A powered rehabilitation glove has an air bellows along the back of each finger. This panel carries the bellows over the knuckle of the index, middle and ring fingers.

Distances run forward along the panel's upper face, from the first of three bellows holders sewn on it.
- Holders at 0, 18.8 and 40.3 mm, each with a plate 14 mm wide and 11 mm long.
- Another holder, with the same plate, is sewn to the hand wrap 21.5 mm behind the datum. The panel must clear it, yet lap the wrap, whose front edge is at most 7.5 mm behind the datum.
- The next panel starts at 50 mm. A 12 mm wide strip underneath joins the two.
- A finger sleeve, 15 mm wide inside, is sewn underneath from 16.8 mm forward, with a 4 mm seam at each side.
- At rest the finger bends 16° at about 9 mm.
- The bellows pushes with 12.7 N and the panel must stretch with the closing finger.
- 90,000 a year.

The panel has to pull like a tendon and still stretch, so it is 2 mm foam neoprene with stretch nylon on both faces. It is cut flat on a steel-rule die; the 16° bend comes from the finger and needs no forming.

It is about 65 mm long. The rear edge lies 15.5 mm behind the first holder, which clears the plate on the wrap by 0.5 mm and leaves at least 8 mm of lap for the seam. The front edge is 8.8 mm past the last holder and almost meets the next panel.

The width follows what is sewn to it. It starts at 16 mm, just wider than a holder's plate, and reaches 21 mm at the first holder. From 6 mm behind the second holder it is 23 mm: the sleeve's 15 mm plus two 4 mm seams. The sides are straight between those stations.

CAD program (CadQuery, mm):

```python
"""Wide knuckle back. The origin is on its upper face under the last of its three holders, 40.3 mm along the panel from the first, which is the brief's datum. Y runs forward and Z up, away from the finger.
A collar clips the bellows to each holder. Collars are counted from the bellows' inlet, which is 0, so this panel's three are 2, 3 and 4."""

import math
import cadquery as cq

COLLAR = 6
FOLD_PITCH = 3.1
FOLDS, BEND = 5, 16  # folds of each length, and curl of the one between collars 2 and 3
SEAT = 10
CLOTH = 2
ROOT_WIDTH = 16
FINGER_WIDTH = 23
RIDGE_R = 15
LAP, BUTT = 6, 8.8  # from its collar to a lapped end, and to an end that meets another on a gusset
STATIONS = ((1, LAP, ROOT_WIDTH), (2, 0, 21), (3, -LAP, FINGER_WIDTH), (4, BUTT, FINGER_WIDTH))  # from rear to front as (collar, distance ahead of it, width)

ribbed = FOLDS * FOLD_PITCH
length = COLLAR + ribbed
bend = math.radians(BEND)

# The ridge is where the lines under collars 2 and 3 meet, equally far from both
to_ridge = COLLAR / 2 + (ribbed / bend - SEAT) * math.tan(bend / 2)
ridge = -length - to_ridge


def behind(distance, down=0):
    """The point this far behind the ridge along the rear of the cloth, and down from its upper face."""
    return (
        ridge - distance * math.cos(bend) + down * math.sin(bend),
        -distance * math.sin(bend) - down * math.cos(bend),
    )


def station_y(k, ahead):
    """Where the point that lies ahead of collar k is, as seen from above collar 4."""
    if k > 2:
        return (k - 4) * length + ahead
    return behind(to_ridge + (2 - k) * length - ahead)[0]


def on_ridge(radius, angle):
    """A point on the rounded ridge, at an angle back from its front end."""
    return (
        ridge + RIDGE_R * math.tan(bend / 2) - radius * math.sin(angle),
        -RIDGE_R + radius * math.cos(angle),
    )


rear = to_ridge + length - LAP
inner_r = RIDGE_R - CLOTH

# Cloth that hangs under the line, wider than the finger
cloth = (
    cq.Workplane("YZ")
    .moveTo(*behind(rear))
    .lineTo(*on_ridge(RIDGE_R, bend))
    .threePointArc(on_ridge(RIDGE_R, bend / 2), on_ridge(RIDGE_R, 0))
    .lineTo(BUTT, 0)
    .lineTo(BUTT, -CLOTH)
    .lineTo(*on_ridge(inner_r, 0))
    .threePointArc(on_ridge(inner_r, bend / 2), on_ridge(inner_r, bend))
    .lineTo(*behind(rear, CLOTH))
    .close()
    .extrude(FINGER_WIDTH, both=True)
)

stations = [(w / 2, station_y(k, ahead)) for k, ahead, w in STATIONS]
half = [(stations[0][0], stations[0][1] - 4)] + stations
outline = (
    cq.Workplane("XY")
    .polyline(half + [(-x, y) for x, y in half[::-1]])
    .close()
    .extrude(6 * SEAT, both=True)
)

result = cloth.intersect(outline)
```
